Your part is the upper half of a drone propeller blade that turns anticlockwise seen from above. The lower half is drawn to match and meets yours on the section's mean line.

Radii are from the rotor axis. The blade swings on a 10 mm bolt at radius 45, between washers 13.875 mm apart. Around the bolt it may reach 19 mm toward the hub and to each side, where it meets its stops. The tip is at radius 787.5.

In hover the rotor turns at 1,700 rpm, with air coming down through it at about 10 m/s, and each blade lifts 109 N. At peak that is 186 N. Unloaded, the rotor can reach 3,100 rpm. Keep the weight forward in the section, against flutter. Expect rain, grit and crop chemicals. The works moulds plastics and cannot lay up composites. 80,000 a year.

Pitch follows the inflow. At radius 230 the blade moves at 41 m/s, so 10 m/s of inflow comes in at 14 degrees and I set 16. At the tip it comes in at 4 degrees and I set 4.5. The chord is widest, 103 mm, at radius 230 and narrows to 22 at the tip.

Lay-up is out, so the skin is injection moulded in PPS with 40% glass, which stands the chemicals and is stiff. Splitting the blade on its mean line leaves an open shell that a plain tool can release. Bonded to the lower half, it closes into a tube that resists twist.

The wall is 2.6 mm in the shank and 1.7 mm outboard of radius 150. The hollow stops near radius 700, where the section is only 5.4 mm thick. The thin last 15 to 35% of the chord is solid too, so a solid first tenth alone would leave the centre of mass at 45% of the chord at radius 230 and at 47% at radius 620, well behind the lift at about 25%. The nose therefore stays solid for an eighth of the chord and takes nine stainless steel pins 50 mm long, four of them 5 mm thick from radius 160 to 366 and five 3 mm thick from there to 626. Each is glued into a closed pocket between the halves, so that it cannot fly out, under at least 0.8 mm of plastic. I ask the lower half's designer for the same solid eighth and the matching half of each pocket. That brings the centre of mass to 38% and 42%. It adds about 45 g a blade and 12% to the blade's pull on its bolt, which the spin test must cover too. A solid nose back to 30% of the chord would do about as much, but each half would be 6 mm thick there beside a 1.7 mm skin, and would sink and warp in moulding. With the pins the centre of mass still lies behind the lift, so the need for forward weight is met only in part, stiffness in twist must do the rest, and flutter stays a risk until a guarded spin test. At the eye, a boss surrounds the bolt hole and a rib joins it to the end.

CAD program (build123d, mm):

```python
"""Blade CCW. The upper (side 1) or lower skin; bonded, they make a tube that is stiff in twist. hand 1 turns anticlockwise from above.
The origin is on the bolt's axis, at radius 45 and half the eye's height; x runs outward along the blade and z up."""

import functools
import math
from build123d import *

WALL_R = 1.2
RIB_R = 0.8
PROP_R = 787.5
PIVOT_R = 45
PIVOT_D = 10
EYE_R = 19
SPACER_H = 15.875
WASHER_T = 1
EYE_H = SPACER_H - 2 * WASHER_T
CAMBER, BLADE_SKIN, SHANK_SKIN, HOLLOW_END = 0.025, 1.7, 2.6, 700
BLADE_ROWS = [(80, 18, -18, 13, 0, 0), (105, 19, -22, 13, 5, 0), (135, 24, -40, 13, 13, 1), (175, 30, -67, 13, 17, 3), (230, 32, -71, 12.5, 16, 5),
              (320, 33, -63, 11.5, 12.5, 8), (420, 31, -55, 10, 10, 11), (520, 27, -48, 8.5, 8, 15), (620, 22, -42, 7, 6.5, 19), (700, 17, -36, 5.4, 5.5, 23),
              (755, 11, -31, 3.6, 5, 26), (PROP_R, -2, -24, 2, 4.5, 28)]
# Steel pins that weight the nose: radius of the inner end and thickness of each; their length; their axis as a share of the chord
NOSE_PINS, PIN_L, PIN_AT = [(160 + 52 * k, 5 if k < 4 else 3) for k in range(9)], 50, 0.075
CUT = Mode.SUBTRACT
XY = Plane.XY


def tan(angle):
    return math.tan(math.radians(angle))


def facing(origin, way, x=None):
    """A work plane at origin whose z points that way."""
    way = Vector(way).normalized()
    x = Vector(x or ((0, 1, 0) if abs(way.X) > 0.9 else (1, 0, 0)))
    return Plane(Vector(origin), x_dir=x - way * x.dot(way), z_dir=way)


def rect(x0, x1, y0, y1, r=0):
    return [(x0, y0, r), (x1, y0, r), (x1, y1, r), (x0, y1, r)]


def outline(corners, inset=0):
    """A closed wire through corners (x, y) or (x, y, radius), moved inward by inset."""
    points = [Vector(c[0], c[1]) for c in corners]
    sense = math.copysign(1, sum(a.cross(b).Z for a, b in zip(points, points[1:] + points[:1])))
    turns = []
    for k, corner in enumerate(corners):
        before, after = (points[k] - points[k - 1]).normalized(), (points[(k + 1) % len(points)] - points[k]).normalized()
        bend = math.atan2(before.cross(after).Z, before.dot(after))
        left = Vector(0, 0, 1).cross(before + after).normalized()
        p = points[k] + left * (sense * inset / math.cos(bend / 2))
        if len(corner) < 3 or not corner[2]:
            turns.append((p,))
            continue
        r = max(corner[2] - inset * sense * math.copysign(1, bend), 0.2)
        reach = r * abs(math.tan(bend / 2))
        turns.append((p - before * reach, p + left * math.copysign(r / math.cos(bend / 2) - r, bend), p + after * reach))
    edges = []
    for turn, following in zip(turns, turns[1:] + turns[:1]):
        if len(turn) == 3:
            edges.append(Edge.make_three_point_arc(*turn))
        if (following[0] - turn[-1]).length > 1e-6:
            edges.append(Edge.make_line(turn[-1], following[0]))
    return Wire(edges)


def pad(corners, z0, z1, draft=0, at=XY, mode=Mode.ADD, inset=0, lean=(0, 0)):
    """Extrudes an outline from z0 to z1; it narrows by the draft on the way, and drifts sideways by lean for each mm."""
    start = at * (Pos(0, 0, z0) * Face(outline(corners, inset)))
    if not draft and not any(lean):
        return extrude(start, abs(z1 - z0), dir=at.z_dir * math.copysign(1, z1 - z0), mode=mode)
    end = at * (Pos(lean[0] * (z1 - z0), lean[1] * (z1 - z0), z1) * Face(outline(corners, inset + abs(z1 - z0) * tan(draft))))
    return loft([start, end], ruled=True, mode=mode)


def parted(corners, low, high, draft=1.5, mid=0, **more):
    """An outline drafted both ways from the parting plane at mid."""
    pad(corners, mid, high, draft, **more)
    pad(corners, mid, low, draft, **more)


def edges_at(shape, z, axis=Axis.Z):
    """The edges that lie flat at that height."""
    return shape.edges().filter_by(lambda edge: all(abs((edge @ t).dot(axis.direction) - z) < 1e-4 for t in (0, 0.5, 1)))


def eased(corners, radius):
    """The outline with no corner tighter than radius."""
    return [(x, y, max([radius, *r])) for x, y, *r in corners]


def bosses(places, d, z0, z1, draft=0, at=XY, mode=Mode.ADD):
    """Round bosses, or holes, d across at z0 and narrowing by the draft toward z1."""
    h, tip = abs(z1 - z0), d / 2 - abs(z1 - z0) * tan(draft)
    planes = [facing(at.from_local_coords((x, y, z0)), at.z_dir * (z1 - z0), at.x_dir * 4 + at.y_dir * 3) for x, y in places]
    add([Solid.make_cone(d / 2, tip, h, p) if draft else Solid.make_cylinder(d / 2, h, p) for p in planes], mode=mode)


def boss(d, z0, z1, draft=0, at=XY, mode=Mode.ADD):
    bosses([(0, 0)], d, z0, z1, draft, at, mode)


def blade_stations():
    """The rows, and a faired one between each two."""
    beyond = lambda a, b, c: tuple(3 * p - 3 * q + r for p, q, r in zip(a, b, c))
    rows, stations = [beyond(*BLADE_ROWS[:3]), *BLADE_ROWS, beyond(*BLADE_ROWS[:-4:-1])], BLADE_ROWS[:1]
    for four in zip(rows, rows[1:], rows[2:], rows[3:]):
        stations += [tuple((9 * (b + c) - a - d) / 16 for a, b, c, d in zip(*four)), four[2]]
    return stations


def blade_line(row, hand, side, skin=0, span=(0, 1)):
    """Across the chord at one row: the blade's upper face (side 1), its lower face (-1) or its camber line (0), less a skin."""
    r, lead, trail, thick, angle, rise = row
    chord, wing, points = lead - trail, min(angle / 13, 1) if r < 150 else 1, []
    for share in (0, 0.03, 0.12, 0.3, 0.5, 0.7, 0.88, 0.97, 1):
        u = span[0] + share * (span[1] - span[0])
        y = lead - u * chord
        half = 0.5 - skin + (thick - 1) / 2 * (wing * 2.6 * math.sqrt(u) * (1 - u) + (1 - wing) * (4 * u * (1 - u)) ** 0.4) if side else 0
        points.append(Vector(r - PIVOT_R, hand * y, rise + y * tan(angle) + wing * 4 * CAMBER * chord * u * (1 - u) + side * half))
    return Edge.make_spline(points, parameters=[0, 0.08, 0.19, 0.36, 0.53, 0.7, 0.86, 0.95, 1])


def aerofoil(row, hand):
    upper, lower = (blade_line(row, hand, side) for side in (1, -1))
    return Wire([upper, Edge.make_line(upper @ 1, lower @ 1), lower, Edge.make_line(lower @ 0, upper @ 0)])


EYE = [(-EYE_R, -EYE_R, 15), (35.2, -EYE_R, 0.8), (35.2, EYE_R, 0.8), (-EYE_R, EYE_R, 15)]


@functools.cache
def blade_outside(hand):
    with BuildPart() as blade:
        loft([Face(aerofoil(row, hand)) for row in blade_stations()])
        parted(EYE, -EYE_H / 2, EYE_H / 2, 1)
        for side in (1, -1):
            boss(PIVOT_D + 0.2, 0, side * EYE_H, -0.6, mode=CUT)
    return blade.part


def blade_hollow(hand, side):
    """One skin's half of the cell from the eye to near the tip; the nose and the thin tail stay solid"""
    with BuildPart() as eye:
        floor = side * (EYE_H / 2 - SHANK_SKIN)
        pad(eased(EYE, 5), -side, floor, 1.5, inset=3)
        boss(PIVOT_D + 7.5, -side, side * EYE_H, -1.5, mode=CUT)
        pad(rect(-EYE_R, 0, -1.5, 1.5), -side, side * EYE_H, -1.5, mode=CUT)
        fillet(eye.edges().filter_by(lambda edge: abs((edge % 0.5).Z) > 0.9).filter_by_position(Axis.Y, -2, 2), WALL_R)
        fillet(edges_at(eye, floor), RIB_R)
    with BuildPart() as hollow:
        sections = []
        for row in blade_stations():
            skin = SHANK_SKIN if row[0] < 150 else BLADE_SKIN
            line = blade_line(row, hand, side, skin, (0.125, max(1 - 1.1 * skin / row[3], 0.62)))
            nose, tail = line @ 0, line @ 1
            rim = Wire.make_polygon([tail, tail + (0, -hand, -12 * side), nose + (0, hand, -12 * side), nose], close=False)
            sections.append(Face(Wire([line, *rim.edges()])))
        loft(sections)
        split(bisect_by=facing((HOLLOW_END - PIVOT_R, 0, 0), (-1, 0, -0.1 * side)))
        extrude(sections[0], 5, dir=(-1, 0, 0))
        add(eye.part)
    return hollow.part


def nose_pockets(hand, side):
    """One skin's half of the pockets for the nose pins: round at the floor, and drafted toward the seam."""
    stations, pockets = blade_stations(), []
    for start, d in NOSE_PINS:
        r, ends = d / 2 + 0.05, []
        section = [(-r - 0.1, -1.5 * side), (r + 0.1, -1.5 * side), (r, r * side, r), (-r, r * side, r)]
        for radius, lean in ((start, -0.03), (start + PIN_L + 0.5, 0.03)):
            a, b = next(pair for pair in zip(stations, stations[1:]) if pair[1][0] > radius)
            row = [p + (q - p) * (radius - a[0]) / (b[0] - a[0]) for p, q in zip(a, b)]
            middle = blade_line(row, hand, 0, span=(PIN_AT, 1)) @ 0
            ends.append(facing(middle, (1, 0, lean * side)) * Face(outline(section)))
        pockets.append(loft(ends, ruled=True, mode=Mode.PRIVATE))
    return pockets


@functools.cache
def blade_seam(hand):
    """All that lies under the camber lines, where the two skins meet."""
    with BuildPart() as under:
        sections = []
        for row in blade_stations():
            line = blade_line(row, hand, 0, span=(-0.2, 1.2))
            nose, tail = line @ 0, line @ 1
            rim = Wire.make_polygon([tail, *((tail.X, hand * y, z) for y, z in ((-140, tail.Z), (-140, -90), (100, -90), (100, nose.Z))), nose], close=False)
            sections.append(Face(Wire([line, *rim.edges()])))
        loft(sections)
        extrude(sections[0], 120, dir=(-1, 0, 0))
        extrude(sections[-1], 60, dir=(1, 0, 0))
    return under.part


hand = 1
side = 1

outside, hollow, under = blade_outside(hand), blade_hollow(hand, side), blade_seam(hand)
with BuildPart() as skin:
    add(outside)
    add(hollow, mode=CUT)
    add(under, mode=CUT if side > 0 else Mode.INTERSECT)
    add(nose_pockets(hand, side), mode=CUT)

result = skin.part
```
